Grease round a robot's roll gear must not reach the cables coiled behind it, and this ring is the wall between them. It closes an aluminium casing. From the datum, the casing's rear seat, a 167 mm H7 bore with a 20° lead-in runs inwards, and gear parts begin 19 mm in. Behind the seat there is a recess of 191 mm, and the cables start 9 mm out, coiled within 80 mm of the axis. A steel sleeve, 80 mm in diameter, turns in the middle by ±200° at up to one turn a second; a standard lip seal, 80 × 95 × 8 mm, is to run on it. The rear side also carries a cable-tie mount with an M5 screw, 74 mm from the axis. It must come out for service. We need 3,000 a year.

The ring carries almost no load; it has to be round, tight and easy to take out. 6061-T6 grows with the aluminium casing, so the fit stays the same when warm. It is turned from hollow bar.

A spigot of 166.84 mm enters the bore by 9 mm. It is loose enough to slide in by hand, because an O-ring seals it. The 3 mm cord sits in a groove 4 mm wide with 2.4 mm from its floor to the bore, which squeezes it by 20%.

The lip seal is pressed into a 95 mm seat, 8 mm deep, from the grease side. Behind it the bore narrows to 84 mm, which stops the seal and clears the sleeve by 2 mm.

The flange is 190 mm across and 6 mm thick, so it stays 3 mm short of the cables. Six M5 screws on a 179 mm circle hold it. Their cap heads, 5 mm high, reach 11 mm out, but they begin 85 mm from the axis and so stand outside the coil. The blind thread for the tie mount sits where flange and spigot together are 15 mm thick, so it doesn't open into the grease.

The flange lies in its recess with only 0.5 mm to spare all round, the O-ring grips, and the tie mount's single thread would pull the ring askew. So two M5 threads run right through the flange, opposite each other on the 179 mm circle and midway between screws. For service, two of the six screws, 16 mm long, go into them, press on the casing's seat and push the ring out by up to 10 mm, which frees the whole 9 mm of the spigot. The threads lie outside the O-ring, so they don't open into the grease.

CAD program (FreeCAD, mm):

```python
"""J4 liner. Closes the J4 grease room."""

import math
import FreeCAD as App
import Part
from FreeCAD import Vector


def polar(r, angle, at=(0, 0)):
    return at[0] + r * math.cos(math.radians(angle)), at[1] + r * math.sin(math.radians(angle))


def bolt_circle(pcd, count, start=0.0, at=(0, 0)):
    return [polar(pcd / 2, start + 360 * k / count, at) for k in range(count)]


EDGE = 1
COVER_PLAY = 0.16  # off a cover's spigot that carries an O-ring
PITCH = {3: 0.5, 4: 0.7, 5: 0.8, 6: 1.0, 8: 1.25, 10: 1.5, 12: 1.75, 16: 2.0}
TAP_DRILL = {3: 2.5, 4: 3.3, 5: 4.2, 6: 5.0, 8: 6.8, 10: 8.5, 12: 10.2, 16: 14.0}
CLEAR = {4: 4.5, 5: 5.5, 6: 6.6, 8: 9, 10: 11, 12: 13.5, 16: 18}
SEAL_BORE, SEAL_OUTSIDE, SEAL_WIDTH = 80, 95, 8
GROOVE = (2.4, 4)
LINER_BACK = 130
LINER_SEAT = 136
LINER_D = 190
J4_ROOM = 167
LINER_SCREWS, LINER_GROOVE = bolt_circle(179, 6), 4.5
LINER_JACKS = bolt_circle(179, 2, 90)  # here two of the screws push the liner off its seat
COIL_R, COIL_FROM = 74, -145  # radius and angle at which the cables' coil starts; the tie mount sits there
LINER_TIE = polar(COIL_R, COIL_FROM)


def cylinder(d, start, end, at=(0, 0)):
    return Part.makeCylinder(d / 2, end - start, Vector(at[0], at[1], start))


def point_of(d):
    return d / 2 / math.tan(math.radians(70))  # a 140 degree carbide drill


def ring_groove(d, middle):
    depth, width = GROOVE
    start, end = middle - width / 2, middle + width / 2
    return cylinder(d + 1, start, end).cut(cylinder(d - 2 * depth, start, end))


def tapped(level, at, size, depth):
    core = TAP_DRILL[size]
    deep = depth + 2.5 * PITCH[size]
    thread = cylinder(size, level, level + depth, at)
    drill = cylinder(core, level + depth, level + deep, at)
    point = Part.makeCone(core / 2, 0, point_of(core), Vector(at[0], at[1], level + deep))
    return thread.multiFuse([drill, point])


back, length = LINER_BACK - LINER_SEAT, 2 * LINER_GROOVE
spigot_d, bore_d, seal_seat = J4_ROOM - COVER_PLAY, SEAL_BORE + 4, length - SEAL_WIDTH

liner = cylinder(LINER_D, back, 0).fuse(cylinder(spigot_d, 0, length))
liner = liner.cut(cylinder(bore_d, back - 1, length + 1))
liner = liner.cut(cylinder(SEAL_OUTSIDE, seal_seat, length + 1)).removeSplitter()

# outside corners chamfered
corners = [(LINER_D, back), (LINER_D, 0), (spigot_d, length),
           (SEAL_OUTSIDE, length), (bore_d, seal_seat), (bore_d, back)]
edges = [e for e in liner.Edges if isinstance(e.Curve, Part.Circle)
         and any(abs(e.Curve.Radius - d / 2) < 1e-3 and abs(e.Curve.Center.z - z) < 1e-3 for d, z in corners)]
liner = liner.makeChamfer(EDGE, edges)

liner = liner.cut(ring_groove(J4_ROOM, LINER_GROOVE))
for p in LINER_SCREWS:
    liner = liner.cut(cylinder(CLEAR[5], back - 1, 1, p))
for p in LINER_JACKS:
    liner = liner.cut(cylinder(5, back - 1, 1, p))
liner = liner.cut(tapped(back, LINER_TIE, 5, 9))

result = liner.removeSplitter()
Part.show(result)
```
